Each side brush of a floor robot has a small gearbox, and this is its lower half, which holds the gears at their distances and guides the output shaft down through the chassis. Take the motor's axis as origin and the chassis' seat as z = 0: a stepped gear of 13.8 mm tip radius turns on a 1.5 mm steel pin at x = -15.75, with teeth from z = 2 to 9.4, and the output gear, 15.3 mm in tip radius, at x = -33, with its shoulder at z = 1.9 and an 8 mm shaft below that narrows by 0.55 degrees a side. The chassis offers a 12.6 mm through hole at the output, a 4.3 mm hole 1.6 mm deep under the pin, and two screw posts for 2.9 mm screws, topped at z = 8, at x = 19 and -54.5; the motor's plate closes the box at z = 10. Output torque is 0.05 N m, 0.2 at peak, among grease, hair and splashes, and 300,000 cases are needed yearly.

Fine gears need centre distances that stay put under load, and the case also serves as a plain bearing. Glass-filled PA6 is stiff and wears well with grease, and moulding forms box, bearing and pin seat together.

The outline wraps the gears in two arcs, 15.4 mm in radius at the motor and 17.9 at the output, joined by straight sides. With 1.8 mm walls, both gears clear the sides by at least 0.3 mm, even at the rounded corner of the floor.

The output boss is 12 mm across and reaches 5 mm down through the chassis. Its bore starts at 8.2 mm and tapers with the shaft, so the running gap stays even over 6.8 mm of length. A 4 mm stub under the pin enters the second chassis hole; together they fix position and angle. The stub also deepens the pin's seat to 2.4 mm in a floor only 1.8 mm thick.

At the rim, an ear 2 mm thick stands out at each end. The ears rest on the posts, and the same screws can clamp the motor's plate.

CAD program (FreeCAD, mm):

```python
"""Brush gear case."""

import math
import FreeCAD as App
import Part
from FreeCAD import Vector

DRAFT = 0.6
THIN = 2
BIG = 2.9  # thread-forming screws
CLEAR = {BIG: 3.3}
CORNER_R = 1
BRUSH_TRAIN = (9, 54, 0.5), (9, 60, 0.5)


def shafts(train):
    """Where each shaft of a straight train lies, from the motor along -x."""
    return [-sum((a + b) * m / 2 for a, b, m in train[:k]) for k in range(len(train) + 1)]


BRUSH_SHAFTS = shafts(BRUSH_TRAIN)
BRUSH_BOX_R = (15.4, 17.9)
BRUSH_BOX_H = 10
BRUSH_EARS = (19, -54.5)


def narrowing(height, draft=DRAFT):
    """How far a drafted side moves over a height."""
    return height * math.tan(math.radians(draft))


def hull(first, last, z):
    """The outline at z round two circles (x, radius) that follow each other along -x."""
    (x0, r0), (x1, r1) = first, last
    turn = math.acos((r0 - r1) / (x1 - x0))

    def polar(r, angle, x):
        return Vector(x + r * math.cos(angle), r * math.sin(angle), z)

    a, b = polar(r0, -turn, x0), polar(r0, turn, x0)
    c, d = polar(r1, turn, x1), polar(r1, -turn, x1)
    return Part.Wire([
        Part.Arc(a, Vector(x0 + r0, 0, z), b).toShape(),
        Part.LineSegment(b, c).toShape(),
        Part.Arc(c, Vector(x1 - r1, 0, z), d).toShape(),
        Part.LineSegment(d, a).toShape(),
    ])


def brush_box_outline(z, inset=0):
    return hull((0, BRUSH_BOX_R[0] - inset), (BRUSH_SHAFTS[-1], BRUSH_BOX_R[1] - inset), z)


def brush_box_prism(z0, z1, inset=0):
    """The box outline at z0, narrowing by the draft on the way to z1."""
    end = brush_box_outline(z1, inset + narrowing(abs(z1 - z0)))
    return Part.makeLoft([brush_box_outline(z0, inset), end], True, True)


def post(at, d, top, foot):
    """A round post, d across at its free end."""
    height = foot - top
    return Part.makeCone(d / 2, d / 2 + narrowing(height), height, at + Vector(0, 0, top))


def seat(at, d, mouth, floor, lead=0.3):
    """A straight bore with a lead-in."""
    bore = Part.makeCylinder(d / 2, mouth - floor, at + Vector(0, 0, floor))
    lead_in = Part.makeCone(d / 2, d / 2 + lead, lead, at + Vector(0, 0, mouth - lead))
    return bore.fuse(lead_in)


BRUSH_PIN, BRUSH_OUT = Vector(BRUSH_SHAFTS[1], 0, 0), Vector(BRUSH_SHAFTS[2], 0, 0)
BRUSH_BOX_EARS = [Vector(x, 0, 0) for x in BRUSH_EARS]

# Rim with its ears, and the box below it
rim_z = BRUSH_BOX_H - THIN
rim = Part.Face(brush_box_outline(rim_z)).extrude(Vector(0, 0, THIN))
ears = Part.Face(hull(*[(x, 3.4) for x in BRUSH_EARS], rim_z)).extrude(Vector(0, 0, THIN))
case = rim.fuse(ears).removeSplitter()
case = case.fuse(brush_box_prism(rim_z, 0)).removeSplitter()

# Hollow, its corner at the floor rounded
floor = 1.8
hollow = brush_box_prism(BRUSH_BOX_H, floor, 1.8)
hollow = hollow.makeFillet(CORNER_R, [e for e in hollow.Edges if abs(e.CenterOfMass.z - floor) < 0.01])
case = case.cut(hollow)

# Output shaft
case = case.fuse(post(BRUSH_OUT, 12, -5, 0))
depth = floor + 5
case = case.cut(Part.makeCone(8.2 / 2 - narrowing(depth, 0.55), 8.2 / 2, depth, BRUSH_OUT + Vector(0, 0, -5)))

# Gear pin
case = case.fuse(post(BRUSH_PIN, 4, -1.5, 0))
case = case.cut(seat(BRUSH_PIN, 1.53, floor, -0.6, 0.2))

# Screw holes
for at in BRUSH_BOX_EARS:
    case = case.cut(Part.makeCylinder(CLEAR[BIG] / 2, BRUSH_BOX_H, at))

result = case.removeSplitter()
Part.show(result)
```
